The front half of a mannequin robot's long skirt, which hides the wheeled base. Heights are from the floor, angles from straight ahead.
- It meets the back half at the sides. Half widths there: 213 mm up to 120 mm height, 204 at 300, 190 at 440, 170 at 590, 149 at 730, 121 at 930, 113 at 1,000.
- Torso above: starts at 1,000 mm, 117 mm ahead of the axis.
- Rubber switching edge below: 20 to 45 mm high, outer radius 217 mm. It must touch first.
- Screw heads inside, one straight ahead and one at 50° each side, reach 206.4 mm radius, up to 80 mm high.
- Ultrasonic pair: two 16 mm eyes, one 13 mm above and one 13 mm below 331 mm height.
- Proximity sensor: M12, at 930 mm.
- Key switch: 19 mm, at 83° left, 400 mm up.
- Lamp sockets: 6 mm, at 74° each side, 888 mm up.
- Indoor knocks and wiping; 50 a year.

A shell 932 mm tall, needed fifty times a year, suits vacuum forming: one simple tool and no mould to repay. ABS forms well, takes knocks and paints well.

The half must leave its tool forwards, so each cross-section is part of an oval cut 6° before its widest point. That leaves draft right at the side seams. The edges stop 0.2 mm short of the middle plane, and so does the top below the torso.

The hem starts 68 mm up with a radius of 210 to 214 mm. That is more than 3 mm inside the rubber edge, and with a 4 mm wall it still clears the screw heads by more than 1.5 mm, as its radius is at least 212 mm where they sit. Above 120 mm the skirt narrows to the waist, slowly at first.

Sensor, key and lamp holes are drilled square to the surface after forming: 16.5, 12.2, 19.2 and 6.5 mm. A line 2 mm wide and 0.5 mm deep is routed down the front.

The part in CadQuery (millimetres):

```python
"""Skirt front."""

import math
import cadquery as cq

SIDES = (1, -1)  # left, right
HEM_Z = 68
WAIST_Z = 1000
SHELL_WALL = 4
SEAM = 0.2
SIDE_DRAFT = 6  # degrees of each half oval that lie past the side seam
SKIRT = [(30, 213, 213, 264, 0.018), (120, 213, 213, 264, 0.018), (300, 204, 206, 250, 0.02), (440, 190, 194, 226, 0.02), (590, 170, 176, 190, 0.02),
         (730, 149, 155, 151, 0.02), (840, 132, 138, 119, 0.02), (930, 121, 126, 99, 0.03), (1000, 113, 117, 97, 0.03), (1030, 110, 113, 97, 0.03)]
PARTING_W, PARTING_DEEP = 2, 0.5  # the seam down the middle of the skirt's front is a routed line
SONAR_Z = 331
SONAR_PITCH = 26
SONAR_HOLE = 16.5
PROXIMITY_Z, PROXIMITY_HOLE = 930, 12.2
LAMP_Z = 888
LAMP_ANGLE = 74
LAMP_HOLE = 6.5
KEY_Z = 400
KEY_ANGLE = 83
KEY_HOLE = 19.2


def fair(rows, count):
    """Rows at even steps, on curves that pass through the given ones and never overshoot them."""
    steps = [max(abs(v - u) for u, v in zip(a, b)) for a, b in zip(rows, rows[1:])]
    rates = [[(v - u) / h for u, v in zip(a, b)] for a, b, h in zip(rows, rows[1:], steps)]
    slopes = [rates[0], *([2 * p * q / (p + q) if p * q > 0 else 0 for p, q in zip(a, b)] for a, b in zip(rates, rates[1:])), rates[-1]]
    starts, out = [0], []
    for h in steps:
        starts.append(starts[-1] + h)
    for s in (i * starts[-1] / (count - 1) for i in range(count)):
        k = max(j for j in range(len(steps)) if starts[j] <= s + 1e-9)
        t, h = (s - starts[k]) / steps[k], steps[k]
        out.append([(1 + 2 * t) * (1 - t) ** 2 * a + t * (1 - t) ** 2 * h * p + t * t * (3 - 2 * t) * b + t * t * (t - 1) * h * q
                    for a, b, p, q in zip(rows[k], rows[k + 1], slopes[k], slopes[k + 1])])
    return out


def centre(ring):
    return sum(ring, cq.Vector()) * (1 / len(ring))


def arch(row, count=19):
    """The front half of a row, run on past the side seam so that it has draft there."""
    z, half, front, _, full = row
    past = math.radians(SIDE_DRAFT)
    swell = lambda t: 1 + full * math.sin(2 * t) ** 2
    sunk = math.sin(past) * swell(past)
    a, b = half / math.cos(past) / swell(past), front / (1 - sunk)
    return [cq.Vector(a * math.cos(t) * swell(t), -b * (math.sin(t) * swell(t) - sunk), z) for t in (math.pi * k / (count - 1) for k in range(count))]


def grown(rings, by):
    """The rings moved along the surface's normal (outward if by is positive); the two end rings stay flat."""
    out, count, last = [], len(rings[0]), len(rings) - 1
    for i, ring in enumerate(rings):
        middle, moved = centre(ring), []
        for k in range(count):
            before, after = max(k - 1, 0), min(k + 1, count - 1)
            moved.append((ring[after] - ring[before]).cross(rings[min(i + 1, last)][k] - rings[max(i - 1, 0)][k]).normalized())
        if i == 0:
            outward = math.copysign(1, sum(n.dot(p - middle) for n, p in zip(moved, ring)))
        moved = [p + n * (outward * by) for p, n in zip(ring, moved)]
        if i in (0, last):
            axis, middle = (ring[0] - middle).cross(ring[count // 4] - middle).normalized(), centre(moved)
            moved = [p - axis * (p - middle).dot(axis) for p in moved]
        out.append(moved)
    return out


def lofted(rings):
    """A smooth solid through open rings of points, each shut by a straight line."""
    return cq.Solid.makeLoft([
        cq.Wire.assembleEdges([cq.Edge.makeSpline(ring, parameters=list(range(len(ring)))), cq.Edge.makeLine(ring[-1], ring[0])])
        for ring in rings
    ])


def skirt_body(inset=0.0):
    return lofted(grown([arch(row) for row in fair(SKIRT, 21)], -inset))


def spot(body, origin, way):
    """The plane that touches the body where a ray leaves it; its x lies level and its z points out."""
    inside = cq.Edge.makeLine(origin, origin + way * 999).intersect(body)
    leaving = max(inside.Vertices(), key=lambda v: v.Center().dot(way))
    point = leaving.Center()
    normal = min(body.Faces(), key=lambda f: f.distance(leaving)).normalAt(point)
    return cq.Plane(point, cq.Vector(0, 0, 1).cross(normal).normalized(), normal)


def bearing_to(angle):
    """The level direction at so many degrees from straight ahead, toward the left hand."""
    return cq.Vector(math.sin(math.radians(angle)), -math.cos(math.radians(angle)), 0)


def skirt_front_holes(body):
    """Place and diameter of each hole in the skirt's front half."""
    on_skirt = lambda angle, z: spot(body, cq.Vector(0, 0, z), bearing_to(angle))
    sonar = on_skirt(0, SONAR_Z)
    return [*((cq.Plane(sonar.toWorldCoords((0, s * SONAR_PITCH / 2, 0)), sonar.xDir, sonar.zDir), SONAR_HOLE) for s in SIDES),
            (on_skirt(0, PROXIMITY_Z), PROXIMITY_HOLE),
            (on_skirt(KEY_ANGLE, KEY_Z), KEY_HOLE), *((on_skirt(s * LAMP_ANGLE, LAMP_Z), LAMP_HOLE) for s in SIDES)]


body = skirt_body()
trim = cq.Workplane("XY", origin=(-999, -999, HEM_Z)).box(1998, 999 - SEAM, WAIST_Z - SEAM - HEM_Z, centered=False)
parting = (
    cq.Workplane("XY", origin=(-PARTING_W / 2, -999, -99))
    .box(PARTING_W, 949, 2098, centered=False)
    .cut(cq.Workplane(obj=skirt_body(PARTING_DEEP)))
)

shell = (
    cq.Workplane(obj=body)
    .intersect(trim)
    .cut(cq.Workplane(obj=skirt_body(SHELL_WALL)))
    .cut(parting)
)
for place, d in skirt_front_holes(body):
    shell = shell.cut(cq.Workplane(place).cylinder(24, d / 2))

result = shell
```
